A wheel's fixed axle lies in the bores of two fork legs. A cap at each end keeps it there and draws the legs together over bearings and spacers.

Datum: the axle's centre.
- The axle is 80 mm across and ends 0.3 mm inside the leg's outer face.
- Its end has two M16 threads, 24 mm to either side of the centre. The screws are tightened to 60 N m.
- Beside it the flanges of a motor and a brake come to within 100 mm of the centre.
- The axle must not turn or creep out under side loads of about 10 kN at the wheel.
- The cap is exposed to floor dirt and damp cleaning.
- 96 a year, the same at both ends.

Because the axle stops 0.3 mm short, a flat disc bears on the leg and not on the axle, and so it clamps. Two M16 screws at 60 N m give about 2 x 60 / (0.2 x 0.016) = 37.5 kN, well over the 10 kN side load. Being off centre, they also tie the axle to the cap, and friction on the leg keeps both from turning.

The screws pull 16 mm inside the bore's edge, so the disc bends. Across the line of a screw about 160 mm of plate remains; at 10 mm thickness that gives 18,750 x 16 / 2,670 = 112 MPa, under half the yield of S235.

The cap is a laser-cut disc of 184 mm with two 17.5 mm holes, which stays almost 8 mm clear of the flanges. It has no pocket or step, so no machining follows; it is plated against dirt and water.

The part in CadQuery (millimetres):

```python
"""Axle cap."""

import cadquery as cq

CAP_D, CAP_T, CAP_SCREW = 184, 10, 24
CLEAR = {3: 3.4, 4: 4.5, 5: 5.5, 6: 6.6, 8: 9, 10: 11, 12: 13.5, 16: 17.5, 20: 22}


def make_axle_cap():
    return (
        cq.Workplane("XY")
        .circle(CAP_D / 2)
        .extrude(CAP_T)
        .pushPoints([(CAP_SCREW, 0), (-CAP_SCREW, 0)])
        .circle(CLEAR[16] / 2)
        .cutThruAll()
    )


result = make_axle_cap()
```
